A golf trolley's folding mast stands upright because a tab under its pivot bears forward on a fixed stop. The stop is to be designed. All sizes are from the pivot axis.

- It sits between two aluminium 6061 cheeks, 34 mm apart, that are part of a welded frame.
- The tab is 30.2 mm wide and reaches 36 mm down. Its front face lies 1 mm behind the axis.
- The mast's moment is 110 N m.
- An M8 eye bolt holds the tab. Its eye is 18 mm across and 9 mm thick, on an 8 mm pin 9 mm ahead and 26 mm below. The bolt points rearward and must swing 47 degrees down.
- An 18 mm rubber foot is stuck to the stop's front.
- Room: the axle tube below is 67 mm across, its centre 30 mm ahead and 67 mm below.
- 3,000 a year, used outdoors.

I take a 25 × 18 mm flat bar of 6061, which welds to the cheeks, and saw it to the 34 mm gap. It meets the tab from 15 to 33 mm below the pivot, so 110 N m presses on it with 110 / 0.024 = 4.6 kN.

A fork 9.5 mm wide, milled through the full height, takes the bolt's eye and lets the bolt swing down. The tab still bears on 20.7 × 18 mm, at 12 MPa, and each prong passes its half straight into its own cheek. The fork is 22.75 mm deep to clear the eye, which leaves a 2.25 mm bridge that keeps the bar in one piece for welding.

The bar's middle lies 2 mm above the bolt's pin. Centred on the pin, its lower front corner would cut into the axle tube; raised, it clears by 1 mm. The pin hole is drilled in line with the cheeks after welding.

The model, in FreeCAD:

```python
"""Lock bar. The origin is on the face that meets the tab, 1 mm behind the pivot axis and 26 mm below it; z points rearward and y down."""

import FreeCAD as App
import Part
from FreeCAD import Vector

CHEEK_GAP = 34
LOCK_BAR = (25, 18)
LOCK_BAR_RISE = 2
SWING_EYE = (18, 9)
SWING_PIN_D = 8
SWING_BACK = 10
SWING_SLOT = 9.5
LOCK_FORK = SWING_BACK + SWING_EYE[0] / 2 - 1  # to the centre of its round end

bar = Part.makeBox(
    CHEEK_GAP, LOCK_BAR[1], LOCK_BAR[0],
    Vector(-CHEEK_GAP / 2, -LOCK_BAR_RISE - LOCK_BAR[1] / 2, -LOCK_BAR[0]),
)

# the fork of the swing bolt's eye
r = SWING_SLOT / 2
y = -LOCK_BAR[1]
top_left = Vector(-r, y, LOCK_FORK)
low_left = Vector(-r, y, -LOCK_FORK)
low_right = Vector(r, y, -LOCK_FORK)
top_right = Vector(r, y, LOCK_FORK)
profile = Part.Wire([
    Part.LineSegment(top_left, low_left).toShape(),
    Part.Arc(low_left, Vector(0, y, -LOCK_FORK - r), low_right).toShape(),
    Part.LineSegment(low_right, top_right).toShape(),
    Part.LineSegment(top_right, top_left).toShape(),
])
fork = Part.Face(profile).extrude(Vector(0, 2 * LOCK_BAR[1], 0))
bar = bar.cut(fork)

pin = Part.makeCylinder(
    SWING_PIN_D / 2, 2 * CHEEK_GAP, Vector(-CHEEK_GAP, 0, -SWING_BACK), Vector(1, 0, 0)
)
bar = bar.cut(pin)

result = bar
Part.show(result)
```
